This is the fixed half of a direct-drive joint in a drone camera gimbal, 1,600 a year. Heights are in mm from the joint's output face, positions from its axis.

- Motor core: 28 outside, 20 bore, from 4.5 to 9.5.
- Bearings 12 x 18 x 4 start at 2.9 and 12.7. The lower one slides, under a spring washer 0.35 high.
- The rotor's rim turns at 11, with a tooth up to 12.1 at radii 15.2 to 16.3.
- In half of them a loose stop ring, 21.4 bore, radius 16.2 and 0.91 thick, turns above the rim. It ends on two 2 mm pins at radius 12.75, 18.5° either side of the middle motor lead.
- Three leads rise at radius 12.75, 8° apart.
- A ring of 32.45 bore sits at 14.6.
- Circuit board at 18.6, M1.6 screws at (±12.1, ±5.5).
- Mounting face at 22.5, M2.5 screws at (±8, ±10.2).
- Load: 50 N sideways, 117 from the mounting face; 2 N m twist.

Both bearings and the motor core must share one axis, so I turn tube and flange in one piece from 6061 and mill the posts afterwards.

The tube is 19.96 mm outside, which leaves a glue gap in the core. Its wall is 0.97 mm at the lower bearing. Between the seats the bore narrows to 16.6 mm: its upper end stops the upper bearing, and its lower end backs the spring washer.

The flange is 34.5 mm across. A track 1.1 mm deep, from radius 10.5 to 16.5, gives room to the stop ring and the tooth. A 32.4 mm spigot centres the ring above.

Four 4.6 mm posts rise to the mounting face, tapped M2.5 and 6 mm deep. The sideways load makes 5.85 N m. Along the short spacing that is 5850 / (2 x 16) = 183 N a post, and along the long one 5850 / (2 x 20.4) = 143 N. The load can come from any side, and is worst towards a corner: √(183² + 143²) = 232 N on one post, about 20 MPa. Four shorter posts of 3 mm carry the board. The leads get 1.3 mm holes and the pins 2 mm holes.

The part in FreeCAD (millimetres):

```python
"""Stator base. Its four tall posts end at the mounting face: at yaw the drone's damping plate is screwed to them, at pitch the motor's cover."""

import FreeCAD as App
import Part
from FreeCAD import Vector
from math import cos, hypot, radians, sin

GLUE_GAP = 0.04
EDGE, LEAD_IN = 0.2, 0.3
PITCHES = {1.6: 0.35, 2: 0.4, 2.5: 0.45}
BLIND_TAP, BLIND_DRILL = 3.7, 4.35  # M2 and M1.6
THICK_PIN_D = 2
CAN_R = 17.25
BASE_FACE, BASE_SHOULDER = 11.2, 14.6
YAW_TOP = 22.5
CAN_HOLES = [(sx * 8, sy * 10.2) for sx, sy in ((1, 1), (-1, 1), (-1, -1), (1, -1))]
STATOR_BORE_R = 10
STACK_Z = 4.5
STACK_L = 5
BEARING_R = 9
BEARING_W = 4
BEARING_SHOULDER_R = 8.3
LOWER_BEARING_Z, UPPER_BEARING_Z = 2.9, 12.7
SPACER_Z = LOWER_BEARING_Z + BEARING_W
WAVE_FITTED = 0.35
SPIGOT_R = 16.2
DECK_Z = 15.8
MOUNT_R, MOUNT_TAP, MOUNT_DRILL = 2.3, 6, 7  # four posts of the stator base, M2.5
STOP_ANGLE = 270
STOP_DEPTH = 1.1
STOP_SEAT_R, STOP_POCKET_R = 10.5, 16.5
LEAD_R, LEAD_HOLE_D, LEAD_PITCH, PIN_SPREAD = 12.75, 1.3, 8, 18.5  # the phase leads rise through the stop ring's slot, between its two pins
LEAD_ANGLES, PIN_ANGLES = [STOP_ANGLE + k * LEAD_PITCH for k in (-1, 0, 1)], [STOP_ANGLE + k * PIN_SPREAD for k in (-1, 1)]
BOARD_Z = 18.6
BOARD_POST_R = 1.5
BOARD_POSTS = [(sx * 12.1, sy * 5.5) for sx, sy in ((1, 1), (-1, 1), (-1, -1), (1, -1))]


def polar(r, angle):
    return r * cos(radians(angle)), r * sin(radians(angle))


STATOR_SEAT_R = STATOR_BORE_R - GLUE_GAP / 2
BEARING_SEAT_R = BEARING_R + 0.01  # the upper outer ring takes retaining compound; the lower one slides, under the wave washer
TUBE_BORE = [(BEARING_SEAT_R, DECK_Z, LEAD_IN), (BEARING_SEAT_R, UPPER_BEARING_Z), (BEARING_SHOULDER_R, UPPER_BEARING_Z),
             (BEARING_SHOULDER_R, SPACER_Z + WAVE_FITTED), (BEARING_SEAT_R, SPACER_Z + WAVE_FITTED), (BEARING_SEAT_R, LOWER_BEARING_Z, LEAD_IN)]
TUBE = [(STATOR_SEAT_R, LOWER_BEARING_Z, LEAD_IN), (STATOR_SEAT_R, STACK_Z + STACK_L), (STOP_SEAT_R, STACK_Z + STACK_L),
        (STOP_SEAT_R, BASE_FACE + STOP_DEPTH), (STOP_POCKET_R, BASE_FACE + STOP_DEPTH),  # track of the stop ring
        (STOP_POCKET_R, BASE_FACE), (CAN_R, BASE_FACE, EDGE)]
STATOR_BASE = TUBE + [(CAN_R, BASE_SHOULDER, EDGE), (SPIGOT_R, BASE_SHOULDER), (SPIGOT_R, DECK_Z, LEAD_IN)] + TUBE_BORE


def corners(profile):
    """The profile with its chamfers cut: (r, z)."""
    out = []
    for k, (r, z, *cut) in enumerate(profile):
        if not cut:
            out.append((r, z))
            continue
        for other in (profile[k - 1], profile[(k + 1) % len(profile)]):
            run = hypot(other[0] - r, other[1] - z)
            out.append((r + (other[0] - r) * cut[0] / run, z + (other[1] - z) * cut[0] / run))
    return out


def half_section(profile):
    points = [Vector(r, 0, z) for r, z in corners(profile)]
    return Part.Face(Part.makePolygon(points + points[:1]))


def tapped(d, tap, drill, points, top):
    """Blind holes with a flat floor, down from top at each of the points."""
    holes = []
    for x, y in points:
        thread = Part.makeCylinder(d / 2, tap, Vector(x, y, top - tap))
        core = Part.makeCylinder((d - PITCHES[d]) / 2, drill, Vector(x, y, top - drill))
        holes.append(thread.fuse(core))
    return holes


def cylinders(r, points, bottom, top):
    return [Part.makeCylinder(r, top - bottom, Vector(x, y, bottom)) for x, y in points]


base = half_section(STATOR_BASE).revolve(Vector(0, 0, 0), Vector(0, 0, 1), 360)

posts = cylinders(MOUNT_R, CAN_HOLES, DECK_Z, YAW_TOP)
posts += cylinders(BOARD_POST_R, BOARD_POSTS, DECK_Z, BOARD_Z)
base = base.multiFuse(posts).removeSplitter()

holes = tapped(2.5, MOUNT_TAP, MOUNT_DRILL, CAN_HOLES, YAW_TOP)
holes += tapped(1.6, BLIND_TAP, BLIND_DRILL, BOARD_POSTS, BOARD_Z)
holes += cylinders(LEAD_HOLE_D / 2, [polar(LEAD_R, a) for a in LEAD_ANGLES], BASE_FACE, DECK_Z)
holes += cylinders(THICK_PIN_D / 2, [polar(LEAD_R, a) for a in PIN_ANGLES], BASE_FACE, DECK_Z)
base = base.cut(holes).removeSplitter()

result = base
Part.show(result)
```
